- Job: the sliding stop that ends a robot's pan. A hook on the turning column pushes it along a rail until it meets the slot's end.
- Datum: the rail's underside, which lies on a cast seat.
- Rail: 22 high, with a slot 20.5 wide that lets the pin travel 68 mm each way. Underneath, the slot widens to 36, 6.5 deep. At each end a web fills the slot from 18.5 to 22 high.
- A polyurethane bush, bore 20, outside 32, 12 high, sits on the pin just above the rail. The hook meets it from 25 mm up.
- The pin must not lift out.
- In a crash it tears on through the web at 45 kN and must not break first.
- 60 a year.

The web has to fail and the pin must not, so the pin's bending strength comes first. The hook pushes about 9.5 mm above the middle of the web: 45,000 × 9.5 = 428 N m. On a 20 mm shank, 785 mm³, that is about 545 MPa. Mild steel would bend, so I use quenched and tempered 42CrMo4, which yields at roughly 750 MPa in this size.

The pin is turned from one bar. A foot 34 across and 6 high runs in the widened slot with 0.5 mm of height to spare, and keeps the pin from lifting. The shank is 19.97, to slide in the 20.5 slot and to leave a film for the compound that holds the bush. At 35 mm overall it just passes the bush's top. Both ends have a 0.5 mm lead-in. The pin is blackened.

CAD program (CadQuery, mm):

```python
"""Stop pin."""

import cadquery as cq

LEAD_IN = 0.5
BOND_PLAY = 0.03  # off the shank's diameter, for the compound that holds the bush
STOP_PIN = (20, 35)
STOP_PIN_FOOT = (34, 6)

result = (
    cq.Workplane("XY")
    .circle(STOP_PIN_FOOT[0] / 2)
    .extrude(STOP_PIN_FOOT[1])
    .faces("<Z")
    .edges()
    .chamfer(LEAD_IN)
    .faces(">Z")
    .workplane()
    .circle((STOP_PIN[0] - BOND_PLAY) / 2)
    .extrude(STOP_PIN[1] - STOP_PIN_FOOT[1])
    .faces(">Z")
    .edges()
    .chamfer(LEAD_IN)
)
```
